Design the fleshy base of the thumb for a life-size posable hand, 5,000 a year. It spreads through 24 degrees on a web that enters from the palm side, and it carries the thumb. Take the spread pin's axis as z and the middle of the web's eye as the origin; x runs along the palm's edge and y outward. The eye is 9 mm high and 8.4 mm across, with a spur reaching 6.6 mm from the axis. The spur points at 195 degrees to x, and its flanks close at 35 degrees to its middle line. The web's outer edge runs through (17, -0.9), (24, -1.1) and (36, 2.8). The palm's edge lies within 10.4 mm of the web's swing axis, which runs along x at y = -16, z = 0. From the position drawn, the piece turns 8.5 degrees towards the palm and 15.5 degrees away from it. The pin is 4.09 mm thick and 16 mm long.

The thumb's first joint is a 14 mm ball centred on (23.7, 16.6, 0.5). Its tongue points back into this piece along a line at 73.5 degrees to x, rolled 29.2 degrees about that line. The tongue's tenon is 4.5 by 7.5 mm and ends 11.2 mm from the ball's centre. The thumb may load the piece with 0.09 N m, and people handle it all day.

Three openings meet in a rounded body, so this is a PVC moulding with two slides, one for the web's slot and one for the thumb's socket, and a core pin for the pin's hole. The mould parts at z = 0 and opens along that hole, so the core pin stands in the lower half. It passes through the slot's slide, and must be drawn out before that slide moves.

The slot is 9.4 mm high at the pivot, 0.2 mm clear of the eye on each side, and opens by 1 degree towards the palm. Its side walls stop the web both ways, so no separate stops are needed. The pin's hole ends on a floor 7 mm above the middle, under about 1 to 2 mm of skin. The pin then grips 2.3 mm above the slot and 4.3 mm below it, less its lead-ins.

The tenon's socket has 0.05 mm a side for cement. Its flat sides set the direction in which the thumb bends. The rim is cut back and bevelled round the ball to let the thumb move.

The model, in build123d:

```python
"""Thumb shell. The origin lies on the axis that the web swings about; the spread pin, the brief's datum, stands at (-8, 16)."""

from collections import namedtuple
from math import copysign, cos, hypot, pi, radians, sin, tan
from build123d import *

PLAY = 0.25  # round what moves in a moulded socket
GLUE_GAP = 0.05
SLICE_PLAY = 0.2  # above and below the web's eye in its slot
RIM_GAP = 0.15  # from a hinge's axis to the rim beside it
GATE_ROOM, GATE_DIMPLE = 0.4, 3  # left free for the stub of a gate: how deep, and how wide in a socket's floor
DRAFT = 1
FAR = 60  # reach of a cut that goes right through
Pin = namedtuple("Pin", "d length bore")  # d: of its holes
HINGE_PIN = Pin(4, 10, 1.6)
SMALL_PIN = Pin(4, 8, 1.7)
PIVOT_PIN = Pin(4, 16, 1.4)
Core = namedtuple("Core", "ball cheek slice collar peg tenon pin floor")
LARGE = Core(14, 14, 4.5, (10.5, 7, 9.5), (7, 5, 15), (7.5, 11.2), HINGE_PIN, 5)
MEDIUM = Core(12, 12, 4.5, (9, 7, 8.5), (6, 5, 14), (7, 10.3), HINGE_PIN, 4.5)
SMALL = Core(10, 10, 4, (7.5, 5.5, 7.5), (5, 4, 12), (6, 9.6), SMALL_PIN, 3.6)
KNUCKLE = Core(12, 8.4, 5.5, (10, 7, 9), (7, 5, 15), None, HINGE_PIN, 4.5)
TENON_CORNER = 1
Tail = namedtuple("Tail", "pivot eye bottom top neck reach pin floor")
Segment = namedtuple("Segment", "length rows")
Tip = namedtuple("Tip", "length rows nail_from nail_width")
Digit = namedtuple("Digit", "cores segments pad bends")  # pad: where the one under the first segment ends, and how proud it stands
DIGITS = {
    "Index": Digit((KNUCKLE, LARGE, MEDIUM), (
        Segment(38.4, [(-1, 8.2, 8.6, 7.2), (7, 8.6, 9.7, 7.7), (18, 8.3, 9.3, 8), (30, 8.2, 8.6, 8.1), (39.4, 8.5, 8.3, 8.3)]),
        Segment(23.5, [(-1, 8.5, 8.3, 8.3), (7, 8.1, 8.2, 7.8), (16, 7.6, 7.8, 7.3), (24.5, 7.5, 7.2, 7.2)]),
        Tip(24.4, [(-1, 7.4, 7.2, 7.3), (5, 7.5, 7.4, 6.7), (11, 7.1, 7, 5.8), (16.5, 6.3, 6, 4.9)], 9.8, 9.2)), (13, 0.4), (-29, 0, 29.5)),
    "Middle": Digit((KNUCKLE, LARGE, MEDIUM), (
        Segment(39.6, [(-1, 8.3, 8.6, 7.2), (7, 8.7, 9.8, 7.7), (18, 8.8, 9.4, 8), (30, 8.7, 8.6, 8.2), (40.6, 8.8, 8.4, 8.4)]),
        Segment(26, [(-1, 8.8, 8.4, 8.4), (8, 8.4, 8.3, 8), (18, 8.1, 7.9, 7.4), (27, 8.1, 7.4, 7.3)]),
        Tip(28.1, [(-1, 8, 7.3, 7.3), (6, 7.9, 7.8, 6.7), (13, 7.6, 7.6, 5.9), (19.5, 6.8, 6.6, 5.1)], 13.4, 10.6)), (14, 0.9), (-31.2, 15.5, 7.5)),
    "Ring": Digit((KNUCKLE, MEDIUM, MEDIUM), (
        Segment(36.3, [(-1, 7.9, 8.4, 7.1), (7, 8.1, 9.6, 7.5), (17, 8.1, 9.4, 7.6), (27, 8, 8.9, 7.6), (37.3, 8, 8.2, 7.8)]),
        Segment(26, [(-1, 8, 8.2, 7.8), (8, 7.5, 7.7, 7.3), (17, 7.1, 7.2, 7.1), (27, 7.2, 7.1, 7.2)]),
        Tip(25.8, [(-1, 7.2, 7.1, 7.3), (5, 7.1, 7.3, 6.6), (11, 6.7, 6.9, 5.6), (17.8, 5.8, 5.8, 4.4)], 11.2, 8.2)), (14.5, 2), (-6.5, 0, 6.6)),
    "Little": Digit((KNUCKLE, SMALL, SMALL), (
        Segment(31.1, [(-1, 7.4, 7.6, 7.2), (6.5, 7.5, 8.4, 7.1), (15, 7.3, 8.2, 6.8), (23.5, 7, 7.4, 6.7), (32.1, 6.8, 6.8, 6.7)]),
        Segment(21.2, [(-1, 6.7, 6.7, 6.6), (7, 6.5, 6.6, 6.4), (14.5, 6.3, 6.4, 6.2), (22.2, 6.3, 6.2, 6.2)]),
        Tip(21.7, [(-1, 6.3, 6.2, 6.3), (4.5, 6.2, 6.3, 5.7), (9.5, 5.9, 6, 5), (14, 5.4, 5.3, 4.3)], 10, 7.2)), (12, 0.9), (36, 5.1, 7.7)),
    "Thumb": Digit((LARGE, MEDIUM), (
        Segment(31, [(-1, 8.8, 9, 8.2), (6.5, 9.3, 9.2, 8.2), (15, 9, 10, 7.3), (24, 8.5, 9.4, 6.9), (32, 7.8, 7.4, 7.2)]),
        Tip(32, [(-1, 8.4, 9, 7.3), (5.5, 9.2, 10.3, 6.5), (13, 8.9, 9.7, 5.6), (21, 7.8, 8, 4.9)], 13, 12)), (11.5, 0.6), (3, -19.9)),
}
THUMB_SPREAD = (-8.5, 15.5)
THUMB_EDGE = 10.4  # web and shell keep so far from the web's swing axis, here the x axis, and the palm's edge lies inside it
SPREAD_PIVOT = (-8, 16)
HUB = Tail(0, 4.2, -4.5, 4.5, 0, 6.6, PIVOT_PIN, 7)
SHELL_HEADING, SHELL_FULLNESS = 33, 2.7
SHELL = [(-10.5, -4, 2.5, -3, 3), (-7.5, -8.5, 6.2, -8, 5.9), (0, -13, 9.2, -11, 8.5), (12, -20.5, 11.5, -10.7, 10.5), (26, -21.5, 12.2, -10.7, 11.3), (41, -21, 10.5, -8.5, 8.5)]
SHELL_RIM = [(38, -24), (37.8, -17), (36.3, -11.5), (33.2, -5.4), (28.8, 0), (26.5, 3), (25, 6.5), (25, 9.5), (25.5, 10.5), (25.5, 16)]
SCOOP = [(-24, 9.6), (-9.5, 20.4), (-5.2, 20.8), (-2, 28.5), (2.5, 29), (6.3, 24), (6.8, 18.2), (15.5, 18.8), (27, 24.6), (40, 31), (40, -5), (-24, -5)]  # the shell's slot for the web
THUMB_KNUCKLE, THUMB_DROP = ((15.7, 32.6, 0.5), 73.5, 0, -29.2), 16.8  # place, heading, pitch and roll of the tongue; the straight thumb points so far below it
THUMB_ROOM = [(-6, -5.5, 5.5, -5, 5), (-4.5, -9.3, 9.3, -8.3, 8.3), (0, -10, 10, -9.8, 9.4), (12, -12.5, 12.5, -12, 9.8)]
THUMB_BEVEL = 14


def frame(at=(0, 0, 0), heading=0, pitch=0, roll=0):
    return Pos(*at) * Rot(Z=heading) * Rot(Y=pitch) * Rot(X=roll)


def turned(pivot, angle):
    """A turn about z through a point."""
    return Pos(*pivot) * Rot(Z=angle) * Pos(*pivot).inverse()


BACKWARD, OVER = Rot(Z=180), Rot(X=180)
ALONG_X = Rot(Y=90)
THUMB_TONGUE = frame(*THUMB_KNUCKLE)
THUMB_KNUCKLE_FRAME = THUMB_TONGUE * Rot(Y=THUMB_DROP)
SHELL_FRAME, SCOOP_FRAME = frame(SPREAD_PIVOT, SHELL_HEADING), frame(SPREAD_PIVOT, THUMB_KNUCKLE[1])


def pin_floor(place, tail):
    """Where the pin through an eye stops; z points back along it, to the palm side."""
    return place * Pos(Z=tail.floor) * OVER


def eased(rows, count=16):
    """Rows at even steps, on curves that pass through the given ones without overshooting: a loft through uneven sections bulges."""
    steps = [hypot(b[0] - a[0], max(abs(v - u) for u, v in zip(a[1:], b[1:]))) for a, b in zip(rows, rows[1:])]
    rates = [[(v - u) / h for u, v in zip(a, b)] for a, b, h in zip(rows, rows[1:], steps)]
    slopes = [rates[0], *([2 * p * q / (p + q) if p * q > 0 else 0 for p, q in zip(a, b)] for a, b in zip(rates, rates[1:])), rates[-1]]
    for i in range(count):
        s, k = i * sum(steps) / (count - 1), 0
        while k < len(steps) - 1 and s > steps[k]:
            s, k = s - steps[k], k + 1
        t, h = s / steps[k], steps[k]
        yield [(1 + 2 * t) * (1 - t) ** 2 * a + t * (1 - t) ** 2 * h * p + t * t * (3 - 2 * t) * b + t * t * (t - 1) * h * q for a, b, p, q in zip(rows[k], rows[k + 1], slopes[k], slopes[k + 1])]


def oval(x, y0, y1, z0, z1, fullness=2.0, count=16, swell=lambda x, y: 0):
    """A section across x, begun on the palm side. It is widest at z = 0, where its mould parts."""
    bulge = lambda v: copysign(abs(v) ** (2 / fullness), v)
    points = [((y0 + y1 + (y1 - y0) * bulge(sin(t))) / 2, bulge(cos(t))) for t in (2 * pi * k / count for k in range(count))]
    return section(x, [(y, z0 * down if down > 0 else -(z1 + swell(x, y)) * down) for y, down in points])


def section(x, points):
    return Face(Wire([Edge.make_spline([Vector(x, y, z) for y, z in points], periodic=True, parameters=list(range(len(points) + 1)))]))


def prism(place, outline, z0, z1, mode=Mode.SUBTRACT):
    with BuildSketch(Plane(place).offset(z0)) as sketch:
        Polygon(*outline, align=None)
    extrude(sketch.sketch, z1 - z0, dir=Plane(place).z_dir, mode=mode)


def round_cut(place, d, depth, mode=Mode.SUBTRACT):
    with BuildSketch(Plane(place)) as sketch:
        Circle(d / 2)
    extrude(sketch.sketch, depth, mode=mode)


def drafted_slot(place, z0, z1):
    """Keeps what lies between two heights; they open by the draft along the x of the place."""
    rise = FAR * tan(radians(DRAFT))
    prism(place * Rot(X=90), [(-FAR, z0 + rise), (FAR, z0 - rise), (FAR, z1 + rise), (-FAR, z1 - rise)], -FAR, FAR, Mode.INTERSECT)


def tenon(place, wide, high, end, gap=0.0, mode=Mode.ADD):
    with BuildSketch(Plane(place * Plane.YZ.location)) as sketch:
        RectangleRounded(wide + 2 * gap, high + 2 * gap, TENON_CORNER + gap)
    extrude(sketch.sketch, end, mode=mode)


def ball_seat(place, core, grown, mode):
    with Locations(place * ALONG_X):
        Sphere(core.ball / 2 + PLAY + grown, mode=mode)


def tongue_seat(place, core, grown=0.0, mode=Mode.SUBTRACT):
    """The tenon stops on its floor."""
    high, end = core.tenon
    ball_seat(place, core, grown, mode)
    tenon(place, core.slice, high, end + grown, GLUE_GAP + grown, mode)
    round_cut(place * ALONG_X, GATE_DIMPLE + 2 * grown, end + GATE_ROOM + grown, mode)


def thumb_room(grown=0.0, mode=Mode.SUBTRACT):
    """All that opens to the shell's rim."""
    half = THUMB_ROOM[2][2] + grown
    loft([THUMB_TONGUE * Plane.YZ.offset(x - grown).location * Pos((y0 + y1) / 2, (z0 + z1) / 2) * Face(Wire([Edge.make_ellipse((y1 - y0) / 2 + grown, (z1 - z0) / 2 + grown)])) for x, y0, y1, z0, z1 in THUMB_ROOM], ruled=True, mode=mode)
    prism(SHELL_FRAME * Pos(-grown), [*SHELL_RIM, (FAR, 16), (FAR, -24)], -FAR, FAR, mode)
    prism(THUMB_KNUCKLE_FRAME * Pos(-grown) * Rot(X=90), [(FAR, 0), (-RIM_GAP, 0), (-RIM_GAP - 25 * tan(radians(THUMB_BEVEL)), -25), (FAR, -25)], -half, half, mode)
    tongue_seat(THUMB_TONGUE * BACKWARD, DIGITS["Thumb"].cores[0], grown, mode)


def scoop(grown=0.0, mode=Mode.SUBTRACT):
    """All that opens to the palm: the web slides into the shell, and stops it both ways."""
    with BuildPart() as slot:
        with BuildSketch(Plane.XY.offset(-FAR / 2)):
            Polygon(*SCOOP[::-1], align=None)
            if grown:
                offset(amount=grown, kind=Kind.INTERSECTION)
        extrude(amount=FAR)
        drafted_slot(SCOOP_FRAME * BACKWARD, HUB.bottom - SLICE_PLAY - grown, HUB.top + SLICE_PLAY + grown)
    add(slot.part, mode=mode)
    round_cut(turned(SPREAD_PIVOT, -THUMB_SPREAD[0]) * Pos(-FAR) * ALONG_X, 2 * (THUMB_EDGE + grown), 2 * FAR, mode)


with BuildPart() as part:
    loft([SHELL_FRAME * oval(*row, SHELL_FULLNESS) for row in eased(SHELL)])
    thumb_room()
    scoop()
    round_cut(pin_floor(Pos(*SPREAD_PIVOT), HUB), HUB.pin.d, FAR / 2)

result = part.part
```
